When power fails, a throttle shaft must come back to one rest angle from either side. This spring does it.

- It sits round two sleeves, 26.5 mm outside, on the shaft's axis. Their flanges are 14.1 mm apart.
- A fixed 4 mm pin stands parallel to the axis, 18.3 mm from it, along the spring's whole height.
- A lug on the turning gear, 4.05 mm wide, lies behind the pin at rest, from 20.7 to 24.5 mm out. It moves 9 degrees one way and 76 the other.
- Torque on the lug: 0.2 to 0.6 N m at every angle, in the sense that brings it back to the pin.
- Room ends 26.5 mm from the axis.
- −40 to 140 °C, damp; 3 million strokes.
- 300,000 a year.

One torsion coil can serve both directions if its two legs press on the pin from opposite sides, with the lug between them. Whichever way the lug goes, it takes one leg along, the pin holds the other, and the coil winds tighter.

Six coils of 1.8 mm hard 301 stainless wire, 30 mm in mean diameter, give 3 N mm per degree. Wound up 105 degrees at rest, that is 0.32 N m, rising to 0.55 at 76 degrees. Only 60 degrees would give 0.18. Fully wound, the wire sees about 1,000 MPa; its life needs testing.

The coil's inside then shrinks to 27.2 mm, still wider than the sleeves. Its outside, 31.8 mm at rest, passes 0.4 mm inside the pin. The spring is 14.5 mm high, so the flanges hold it lightly pressed.

The legs reach 24.4 mm, almost the lug's end. Each is splayed 4 degrees; their push seats the end coils to one side and turns the legs parallel.

The part in CadQuery (millimetres):

```python
"""Return spring. As it sits, wound 105 degrees tighter than free: its crossed legs press on the fixed pin and on the gear's lug.
Their push seats each end coil against one side of its sleeve, which turns the splayed legs parallel."""

import math
import cadquery as cq

WIRE = 1.8
COIL_R = 15
COILS = 6
COIL_PITCH = 2.12
LEG_END = 24.6
SPLAY = 4
DEFAULT_D = 4
LEG_X = (DEFAULT_D + WIRE) / 2
LEG_L = LEG_END - COIL_R - LEG_X

c, s = math.cos(math.radians(SPLAY)), math.sin(math.radians(SPLAY))
BEND_END = cq.Vector(COIL_R + LEG_X - LEG_X * s, LEG_X * c, 0)
LEG_TIP = BEND_END + cq.Vector(c, s, 0) * LEG_L

coil = cq.Wire.makeHelix(COIL_PITCH, COILS * COIL_PITCH, COIL_R).Edges()[0]
low, high = coil.startPoint(), coil.endPoint()

low_tip = cq.Vector(LEG_TIP.x, -LEG_TIP.y, low.z)
low_bend = cq.Vector(BEND_END.x, -BEND_END.y, low.z)
high_bend = cq.Vector(BEND_END.x, BEND_END.y, high.z)
high_tip = cq.Vector(LEG_TIP.x, LEG_TIP.y, high.z)

wire = cq.Wire.assembleEdges([
    cq.Edge.makeLine(low_tip, low_bend),
    cq.Edge.makeTangentArc(low_bend, cq.Vector(-c, s, 0), low),
    coil,
    cq.Edge.makeTangentArc(high, cq.Vector(0, 1, 0), high_bend),
    cq.Edge.makeLine(high_bend, high_tip),
])

result = (
    cq.Workplane(cq.Plane(origin=low_tip.toTuple(), normal=(c, -s, 0)))
    .circle(WIRE / 2)
    .sweep(wire, transition="transformed")
)
```
